A 0.48 kg lithium pack hangs under the electronics tray in a drone's pressure tube, and needs a holder that keeps it there in every attitude, upside down included. Datum: the tube's axis, which is also the tray's underside; y runs aft, in millimetres.
- Pack: three 18.6 mm cells over two, 134 long from y −94, top 2 below the tray. Soft foam fills that gap and is squeezed by a third.
- Tray: 3 thick, with 3.2 mm holes at x ±32.5, y −69 and 40. From y −60 to 34 its side edges are bent down, to 12.5 below the underside; 72 across is free between the bends at the underside, and 78 from 3 below it.
- Tube: bore 89, with a flat 43 below the axis. Ahead of y −79 only 80 across is free.
- Leads leave the pack's front end at x 18 to 27 and at x 0, about 10 below the tray.

Dry air, next to the cells. 4,000 a year.

The holder is a trough that follows the pack's outline, three cells over two, with a wall of 1.6 mm. Screwed up against the tray, it presses the pack into the foam. The pack then cannot rattle, whichever way up the drone swims.

Along the upper row the hollow is 56.4 mm wide for 55.8 mm of cells, and it has 0.6 mm to spare at each end. With no play beside that row and only 0.1 mm at each end, packs would jam, as the moulding alone can vary by some 0.3 mm over its length. The floor has no play, so the foam is still squeezed by a third.

It sits against lithium cells, so the plastic is flame-retardant ABS V0. The trough widens toward its rim, which lets it be moulded in a plain two-plate tool, parted at that rim.

Four posts, 6.4 mm across, stand beside the trough and take screws from above. Each runs into the wall, over a width of 4.0 mm at the rim and 3.0 mm at its lower end; the small rib drawn there is buried in that joint and adds nothing. Two cross ribs, at y −56 and 28, reach down to 0.2 mm from the tube's lower flat. If the tray sags or the drone is dropped, the pack's weight goes into the tube there instead of hanging on the tray. Two notches in the front wall, open at the top, let the leads out.

The model, in build123d:

```python
"""Battery cradle."""

from math import cos, radians, tan
from build123d import *

DRAFT = 1
BOSS_D = 6.4
PILOT = 2.3
HULL_ID = 89
HULL_FLATS = 86
CELL_D = 18.6
PACK_FRONT = -94
PACK_L = 134
PACK_TOP = -2
ROW_PLAY, END_PLAY = 0.3, 0.6  # on each side of the upper row, and at each end of the pack
CRADLE_WALL, CRADLE_SCREWS, CRADLE_X, CRADLE_RIBS = 1.6, (-69, 40), 32.5, (-56, 28)
SIDES = (1, -1)
SLOPE = tan(radians(DRAFT))
CELL_ROWS = (PACK_TOP - CELL_D / 2, PACK_TOP - CELL_D / 2 - CELL_D * cos(radians(30)))
CRADLE_POSTS = [(s * CRADLE_X, y) for s in SIDES for y in CRADLE_SCREWS]


def peg(d, z0, z1, x=0, y=0, draft=0):
    """An upright round feature, d across at z0, that widens toward z1 by the draft."""
    plane, h = Plane((x, y, z0), z_dir=(0, 0, z1 - z0)), abs(z1 - z0)
    return Solid.make_cone(d / 2, d / 2 + h * tan(radians(draft)), h, plane) if draft else Solid.make_cylinder(d / 2, h, plane)


def pilot(d, mouth, end, x=0, y=0):
    """A cored hole for a tapping screw, d across at its middle."""
    return peg(d - abs(end - mouth) * tan(radians(0.6)), end, mouth, x, y, 0.6)


def rib(xs, ys, z0, z1, draft=0.6):
    """An upright wall of that plan at z0, that thickens toward z1 by the draft."""
    g = abs(z1 - z0) * tan(radians(draft))
    plans = [[(min(xs) - e, min(ys) - e, z), (max(xs) + e, min(ys) - e, z), (max(xs) + e, max(ys) + e, z), (min(xs) - e, max(ys) + e, z)] for e, z in ((0, z0), (g, z1))]
    return Solid.make_loft([Wire.make_polygon(p) for p in plans], ruled=True)


def pack_outline(grow, top):
    """The section round three cells over two, with play beside the upper row, rising to top with draft."""
    x = CELL_D + ROW_PLAY
    with BuildSketch() as section:
        with BuildLine():
            Polyline((x, CELL_ROWS[0]), (CELL_D / 2, CELL_ROWS[1]), (-CELL_D / 2, CELL_ROWS[1]), (-x, CELL_ROWS[0]), (-x - 20 * SLOPE, CELL_ROWS[0] + 20), (x + 20 * SLOPE, CELL_ROWS[0] + 20), close=True)
        make_face()
        offset(amount=CELL_D / 2 + grow)
        split(bisect_by=Plane.XZ.offset(-top))
    return section.sketch


def trough(grow):
    with BuildPart() as part:
        with BuildSketch(Plane.XZ):
            add(pack_outline(grow, 0))
        extrude(amount=120, both=True)
        add(rib((-50, 50), (PACK_FRONT - END_PLAY - grow, PACK_FRONT + PACK_L + END_PLAY + grow), -40, 1, 0.6), mode=Mode.INTERSECT)
    return part.part


def cradle_notches():
    """For the pack's main leads, and for its charge lead."""
    return [rib(xs, (PACK_FRONT - 4, PACK_FRONT + 1), -13, 1) for xs in ((17, 27.5), (-4, 4))]


with BuildPart() as cradle:
    add(trough(CRADLE_WALL))
    add([rib((-CRADLE_X - 3, CRADLE_X + 3), (y - 1.1, y + 1.1), 0, 0.2 - HULL_FLATS / 2, -0.55) & Rot(-90, 0, 0) * peg(HULL_ID - 0.4, y - 2, y + 2) for y in CRADLE_RIBS])  # they end 0.2 short of the tube's lower flat
    add([peg(BOSS_D, 0, -9, x, y, -DRAFT) + rib((x * 0.8, x), (y - 0.8, y + 0.8), 0, -9, -0.6) for x, y in CRADLE_POSTS])
    add(trough(0), mode=Mode.SUBTRACT)
    add([*cradle_notches(), *(pilot(PILOT, 0, -9, x, y) for x, y in CRADLE_POSTS)], mode=Mode.SUBTRACT)

result = cradle.part
```
